The left wall of a drying oven's inner chamber carries the shelves and keeps wool fibres away from the samples. It sees moist air at up to 200 °C, and the empty oven must reach 180 °C within 45 minutes.

Datum: y = 0 at the back of the front frame, running backward; z = 0 at the chamber floor.

- Front frame at y = 0, back sheet at y = 752; both are welded on all along.
- The floor's upturned edge ends at z = 30, the roof's downturned edge at z = 870. The inner faces must be flush.
- Two shelf uprights, 60 wide over their feet, are welded inside at y = 62 and 442, from z = 57.5 to 757.5.
- A fresh-air tube of 38 mm outside diameter is welded in at y = 614, z = 450.

Two shelves of 300 N each put half their load on this wall. Pulled out, they put nearly all of that, 300 N, on the front upright. Annual quantity: 600.

Vapour, heat and a fibre-tight weld all round call for stainless steel, so this is a flat 304 sheet, 752 x 840 x 1.0, laser-cut and passivated after welding.

It needs no bends. Floor and roof bring their own turned edges, so the wall butts against them 30 mm away from the corners, where a seam is easy to weld and to wipe.

One millimetre takes the straight push. Under the front upright, 300 N over a 60 mm width gives 300 / (60 x 1) = 5 MPa. The upright stiffens the sheet down to 27.5 mm above its lower edge, so that short piece needs a bending test.

A thicker wall would cost heating time. The sheet weighs 5.0 kg, and every further 0.5 mm would add 2.5 kg to be heated on each start.

The only opening is a 38.1 mm hole for the fresh-air tube, a close fit for its seal weld.

The part in FreeCAD (millimetres):

```python
"""Liner left.

The origin is the middle of the inner face, 376 behind the front frame and 450 above the chamber floor.
x runs forward, y up and z outward, into the wool. SPIGOT_Y and LINER_Y count from 2 mm behind the front frame's back.
"""

import FreeCAD as App
import Part
from FreeCAD import Vector

INOX = 1.0
ROOM_H = 900
LINER_D = 750
COVE_LEG = 30
BREAK_T = 2
LINER_L = LINER_D + BREAK_T
LINER_Y = (LINER_D - BREAK_T) / 2
INTAKE_TUBE = 38
SPIGOT_Y = 612

side = -1

w = LINER_L
h = ROOM_H - 2 * COVE_LEG
d = INTAKE_TUBE + 0.1

flat = Part.makeBox(w, h, INOX, Vector(-w / 2, -h / 2, 0))
hole = Part.makeCylinder(d / 2, INOX + 2, Vector(side * (SPIGOT_Y - LINER_Y), 0, -1))

result = flat.cut(hole)
Part.show(result)
```
